Two of these tie the end plates of a small rover together along the upper edges of its body, and the sheet cover is screwed to them. That makes 20 a year.

The end plates' inner faces are 144 mm apart at the corners. Each has a corner seat that locates a member 6 mm wide and 10 mm high, and one M3 screw on the seat's centre that reaches 6 mm past the plate's face. Cover screws, also M3, come in from the side at mid-height, 55.5 mm either way from the middle, and reach 4.5 mm deep.

When the rover lands on one wheel, take 500 N along the member, pulling or pushing. The cover comes off for service, so its threads must stand repeated use. Dry, dusty, outdoors.

The seats call for a 10 × 6 mm section, which is stock flat bar. I saw 6061-T6 to 144 mm, then drill and tap it; no face needs milling.

Each end has a blind M3 thread, tapped 7.5 mm deep in a 9 mm hole, so the screw's 6 mm never bottoms. The two side holes are tapped right through the 6 mm width. Through holes are easier to tap and clear of chips, and the cover screws use 4.5 mm of them. The end holes stop well short of the side holes, which lie 16.5 mm from the ends.

The weakest section is at a side hole: 60 - 3 × 6 = 42 mm². At 500 N that is 12 MPa, so the threads and seats set the size, not strength. The bar is symmetrical and fits either side, either way round.

The model, in CadQuery:

```python
"""Upper rail."""

import math
import cadquery as cq

BODY_L = 148
SCREW_Y = 55.5
RAIL_W, RAIL_H = 6, 10
FLANGE_T = 2
RAIL_L = BODY_L - 2 * FLANGE_T
RAIL_TAP, RAIL_DRILL = 7.5, 9


def blind_tap(tap_depth, drill_depth, thread=3, drill=2.5, point_angle=118):
    """A blind tapped hole that goes from z = 0 downward."""
    cone = drill / 2 / math.tan(math.radians(point_angle / 2))
    return (
        cq.Workplane("XZ")
        .polyline([
            (0, 0),
            (0, -drill_depth - cone),
            (drill / 2, -drill_depth),
            (drill / 2, -tap_depth),
            (thread / 2, -tap_depth),
            (thread / 2, 0),
        ])
        .close()
        .revolve(360, (0, 0), (0, 1))
    )


rail = (
    cq.Workplane("XY")
    .box(RAIL_W, RAIL_L, RAIL_H)
    .faces(">X")
    .workplane(origin=(0, 0, 0))
    .pushPoints([(-SCREW_Y, 0), (SCREW_Y, 0)])
    .hole(3)
)
for way in (-1, 1):
    rail = rail.cut(
        blind_tap(RAIL_TAP, RAIL_DRILL)
        .rotate((0, 0, 0), (1, 0, 0), -90 * way)
        .translate((0, way * RAIL_L / 2, 0))
    )

result = rail
```
